The foot plate under a gantry beam is steel, 12.25 mm thick. It reaches 213 mm beyond each side of a box-section pedestal, 89.6 mm high, that stands on it. Its outer ends are bolted to the guide carriages and see about 800 N up or down. By itself the plate would bend far too much.

Design a brace for one side. Datum is the corner where the pedestal's side meets the plate. The strip of plate free for it is 96 mm wide, with bolt heads just outside. The beam overhangs the pedestal by 25 mm at the top, so stay below 89 mm there. The brace is welded on and painted, and the same part should fit all four places in a machine. 100 a year.

First, the plate alone. A strip 96 x 12.25 mm has I = 14,700 mm⁴, and 800 N at 213 mm bends it 0.83 mm. It needs height near the pedestal, where the moment is greatest, and little at the tip.

I fold an upside-down channel from 4.76 mm S235, 74 mm wide, and cut it so that its top falls at 15 degrees. Its two legs are 72 mm high at the pedestal. They alone give 2 x 4.76 x 72³ / 12 = 296,000 mm⁴, twenty times the plate. The bent top joins them and stops them folding sideways.

The brace reaches 210 mm out from the pedestal, just short of the plate's end, and its top stays about 81 mm high beside the pedestal, under the beam. It is symmetrical across its width, so one part fits all four places. Laser cutting and bending need no special tools.

The model, in FreeCAD:

```python
"""Wedge.

The origin lies on the pedestal's side, 72 mm above the datum. x runs outward and down the 15 degree slope, so the edges that meet the plate are tilted here.
"""

import math
import FreeCAD as App
import Part
from FreeCAD import Vector

PLATE = 4.76
BEND_R = {PLATE: 5}
WEDGE_B = 74
WEDGE_L = 215
WEDGE_H = 72
WEDGE_SLOPE = 15


def rounded_block(half, top, radius):
    """A block along x with its two long top edges rounded."""
    block = Part.makeBox(WEDGE_L, 2 * half, WEDGE_H + top, Vector(0, -half, -WEDGE_H))
    edges = [e for e in block.Edges
             if abs(e.CenterOfMass.z - top) < 1e-6 and abs(e.CenterOfMass.x - WEDGE_L / 2) < 1e-6]
    return block.makeFillet(radius, edges)


sin, cos = math.sin(math.radians(WEDGE_SLOPE)), math.cos(math.radians(WEDGE_SLOPE))
top, tip, half = PLATE + BEND_R[PLATE], WEDGE_H - WEDGE_L * sin, WEDGE_B / 2

outer = rounded_block(half, top, BEND_R[PLATE] + PLATE)
inner = rounded_block(half - PLATE, top - PLATE, BEND_R[PLATE])
channel = outer.cut(inner)

points = [(0, top + 1), (WEDGE_L + tip * sin, top + 1), (WEDGE_L + tip * sin, -tip * cos),
          (WEDGE_H * sin, -WEDGE_H * cos), (0, 0)]
side = Part.Face(Part.makePolygon([Vector(x, -WEDGE_B, z) for x, z in points + points[:1]]))

result = channel.common(side.extrude(Vector(0, 2 * WEDGE_B, 0))).removeSplitter()
Part.show(result)
```
